The rear axle of a 54.7 t rig rocks in two bearings, and this part carries them between the frame's two sides. The sides' inner faces stand 800 mm apart, and the part is welded to them. From the axle's centre, the bearings are centred at x = ±330 mm. Each is 100 mm long, has a flat top 640 mm wide and a 40 mm thick flange, and takes four M20 × 80 bolts from below, at y = ±190 and ±270. The axle carries a third of the weight, about 179 kN. There is no room for nuts and spanners above. Twelve a year are required.

A flat plate between the frame sides does the job: 800 mm wide to meet them, and 840 mm long, which leaves 40 mm beyond each bearing.

The thickness comes from the bolts. With no access from above, they screw into the plate itself. An M20 × 80 bolt has 40 mm left after the bearing's flange, so a 40 mm plate uses all of it, twice the thread diameter.

That thickness is also strong enough. Each bearing brings 90 kN, spread over 640 mm of an 800 mm span, which bends the plate with about 45 × (0.40 − 0.16) = 10.8 kN·m. Half the plate's length, 420 mm, carries it at about 96 MPa in S355.

The outline is cut from plate and the eight M20 holes are tapped. Its square edges lie straight against the sides for welding.

The part in OpenSCAD (millimetres):

```openscad
// Rocker seat.

$fn = 96;

ROCKER_X = 330;
ROCKER_BOLTS = [190, 270];
FRAME_Y = 450;
FRAME_T = 50;
TOP_T = 40;
SIDES = [1, -1];

eps = 1;

module four(a, b) {
    for (s = SIDES, t = SIDES)
        translate([s * a, t * b, 0])
            children();
}

module hole(d, t) {
    cylinder(d = d, h = t + 2 * eps, center = true);
}

difference() {
    cube([840, 2 * (FRAME_Y - FRAME_T), TOP_T], center = true);
    for (y = ROCKER_BOLTS)
        four(ROCKER_X, y)
            hole(20, TOP_T);
}
```
